Two taper roller bearings in a track idler's hub need their inner rings held apart on a 29.98 mm axle, while end bolts clamp the whole stack with about 40 kN. The facing ends of the rings stand 46.5 to 47.3 mm apart, depending on how the bearings measure, and shims of 30 × 42 mm, in packs from 0.5 to 1.3 mm, make up the difference. The hub's bore round this space is 54 mm and full of grease, and 240 pieces are needed a year.

This ring sets the bearings' float, so its length and its square ends matter most. Turning gives both, and C45 takes the clamping load.

It is 46 mm long. The smallest gap of 46.5 mm then takes the thinnest shim pack of 0.5 mm, and the largest takes 1.3 mm, so one length suits every pair of bearings.

The bore is 30.25 mm, which slides over the axle without guiding on it. The outside is 38 mm, inside the shims' 42 mm and 8 mm clear of the hub all round for grease. With 0.5 mm chamfers the end faces measure 308 mm², so 40 kN presses them with 130 MPa, well within C45. Zinc plating protects the ring in storage.

The part in CadQuery (millimetres):

```python
"""Cone spacer."""

import cadquery as cq

AXLE_D = 30
AXLE_HOLE = AXLE_D + 0.25
CONE_SPACER_L = 46

bore = AXLE_HOLE
outer = 38
length = CONE_SPACER_L
edge = 0.5

result = (
    cq.Workplane("XY")
    .circle(outer / 2)
    .circle(bore / 2)
    .extrude(length)
    .faces("<Z or >Z")
    .edges()
    .chamfer(edge)
)
```
